- One half of a twin roller that carries the upper run of a robot's rubber track. Two identical halves face each other; 800 are needed a year.
- Datum: the track's middle plane. The track is 160 mm wide. Its inner lugs are 18 mm high, 56 mm wide at the foot and 48 mm at the tip. They run between the halves, which must keep them centred.
- A 15.01 mm axle passes through. The bearing's inner ring ends 22 mm from the datum. The axle's head, 25 mm across, or a 44 mm cap with a 26 mm boss, 26 mm long in all, clamps the half at 50 mm.
- A rubber tyre is bonded on: 80 mm bore, 92 mm outside, 36.5 mm wide.
- Load: up to 0.9 kN on the pair when reversing at peak pull.
- Mud and grit.

The lugs set the inner face. I put it 30 mm from the middle plane, which leaves 2 mm beside the lug's foot, and keep it flat out to the tyre seat so that lugs slide along it without catching.

From there a 19.5 mm hub reaches 8 mm inward to the bearing's inner ring. The web is 20 mm thick, so its outer face lies at the 50 mm clamping plane. Beyond it the rim runs on to 72 mm, inside the track's edge. The dish that this leaves takes in the axle's head, and all but 4 mm of the cap.

The tyre sits on an 80 mm seat. An 87 mm lip at the outer side stops it from creeping off, and stays 2.5 mm below its tread.

Load is small, so mild steel will do. Everything is round and can be turned from a slice of bar.

CAD program (FreeCAD, mm):

```python
"""One half of a twin roller. z = 0 is its inner face, 30 mm from the track's middle plane; z points away from that plane."""

import FreeCAD as App
import Part
from FreeCAD import Vector

ROLLER_D = 92
TYRE_T = 6
WHEEL_W = 42
LIP_W = 4
TWIN_GAP = 60
DISH = 22
POST_T = 44
B6202 = (15, 35, 11)


def lathe_section(*corners):
    """The half section of a round piece, from its corners (diameter, z) or (diameter, z, chamfer)."""
    points, ring = [], [Vector(c[0] / 2, 0, c[1]) for c in corners]
    for k, (corner, here) in enumerate(zip(corners, ring)):
        beside = (ring[k - 1], ring[(k + 1) % len(ring)])
        points += [here + (p - here).normalize() * corner[2] for p in beside] if len(corner) > 2 else [here]
    return Part.Face(Part.makePolygon(points + [points[0]]))


d = ROLLER_D
bearing = B6202
reach = (TWIN_GAP - POST_T) / 2

seat, hub, bore, web = d - 2 * TYRE_T, bearing[0] * 1.3, bearing[0] + 0.06, WHEEL_W - DISH
section = lathe_section((bore, -reach, 0.5), (hub, -reach), (hub, 0), (seat, 0, 1), (seat, WHEEL_W - LIP_W), (d - 5, WHEEL_W - LIP_W), (d - 5, WHEEL_W, 1),
                        (seat - 14, WHEEL_W), (seat - 34, web), (bore, web, 1))
wheel = section.revolve(Vector(0, 0, 0), Vector(0, 0, 1), 360)

result = wheel
Part.show(result)
```
